At the rear end of a motor shaft, a magnet turns in front of an angle sensor. Your part holds the magnet and also secures the shaft's rear bearing. Zero is the bearing's rear face; rearward is positive.

- Bearing inner ring: 12 bore, 17.1 outside; it has to be clamped axially.
- Shaft: ends at -0.3, with a 6 H8 seat 3.5 deep, then an M5 thread down to 12.5 mm from the shaft's end.
- Magnet: disc 10 x 2.5, magnetised across, its field not to be weakened.
- Sensor board: front face at 14 mm; leave at least 2.5 mm between it and the magnet.
- A fixed plate with a 24 mm bore surrounds the part up to 2 mm.
- 74 N forward pull on the shaft, 5000 rpm.
- It must come off for service. 20,000 a year.

Steel behind the disc would draw off its field, so the hub is brass C360, turned from 14 mm hexagon bar. The bar's own flats take the spanner, and at 16.2 mm across corners they turn freely in the plate's bore.

One piece does both jobs. An M5 stud pulls the hexagon's face against the inner ring. Thread alone would let the magnet run out, so a pilot 5.97 in diameter and 3 mm long centres it in the shaft's seat. The stud reaches 10.5 mm and has a 3.8 mm neck behind the thread, which lets the die or tool run out. The 74 N pull adds only 6.5 MPa there.

The rear end is turned to 13 mm, with a pocket 10.05 across and 2.2 deep. The bonded disc stands 0.3 mm proud, with its face at 11.3 mm. That leaves 2.7 mm to the board.

The model, in OpenSCAD:

```openscad
// Encoder hub.

$fn = 96;
eps = 0.01;

M5 = 5;
HUB_SEAT_D = 6;
HUB_FLATS = 14;
HUB_HEX_L = 5;
HUB_D = 13;
HUB_L = 11;
HUB_POCKET = 8.8;
HUB_PILOT_L = 3;
HUB_PLAY = 0.03;
STUD_L = 10.5;
STUD_NECK_D = 3.8;
STUD_NECK_L = 2;
DISC_D = 10;
DISC_PLAY = 0.05;

stud = M5 / 2;
pilot = (HUB_SEAT_D - HUB_PLAY) / 2;
pocket = (DISC_D + DISC_PLAY) / 2;

function lean(height, angle) = height * tan(angle);

// Outline (r, z) of the M5 stud and the pilot, from the tip; z = 0 bears on the rear bearing.
hub_stud = [
    [stud - 0.6, -STUD_L],
    [stud, 0.6 - STUD_L],
    [stud, -HUB_PILOT_L],
    [pilot - 0.3, -HUB_PILOT_L],
    [pilot, 0.3 - HUB_PILOT_L],
    [pilot, 0],
    [HUB_FLATS / 2 - 0.1, 0],
    [HUB_FLATS / 2 + 1.4, lean(1.5, 30)]
];

// Outline (r, z) of the round end that carries the magnet, up to its face.
hub_nose = [
    [HUB_FLATS / 2 + 1.4, HUB_HEX_L - lean(1.5, 30)],
    [HUB_FLATS / 2 - 0.1, HUB_HEX_L],
    [HUB_D / 2, HUB_HEX_L],
    [HUB_D / 2, HUB_L - 0.3],
    [HUB_D / 2 - 0.3, HUB_L]
];

// Outline (r, z) of the magnet's pocket, from the mouth.
hub_pocket = [
    [pocket + 0.3, HUB_L],
    [pocket, HUB_L - 0.3],
    [pocket, HUB_POCKET]
];

// A half section (r, z), to be revolved about z.
module section() {
    difference() {
        polygon(concat([[0, -STUD_L]], hub_stud, hub_nose, hub_pocket, [[0, HUB_POCKET]]));
        // neck
        translate([STUD_NECK_D / 2, -HUB_PILOT_L - STUD_NECK_L])
            square([M5, STUD_NECK_L]);
    }
}

module hub() {
    intersection() {
        cylinder(r = HUB_FLATS / 2 / cos(30), h = 2 * (HUB_L + eps), center = true, $fn = 6);
        rotate_extrude() section();
    }
}

hub();
```
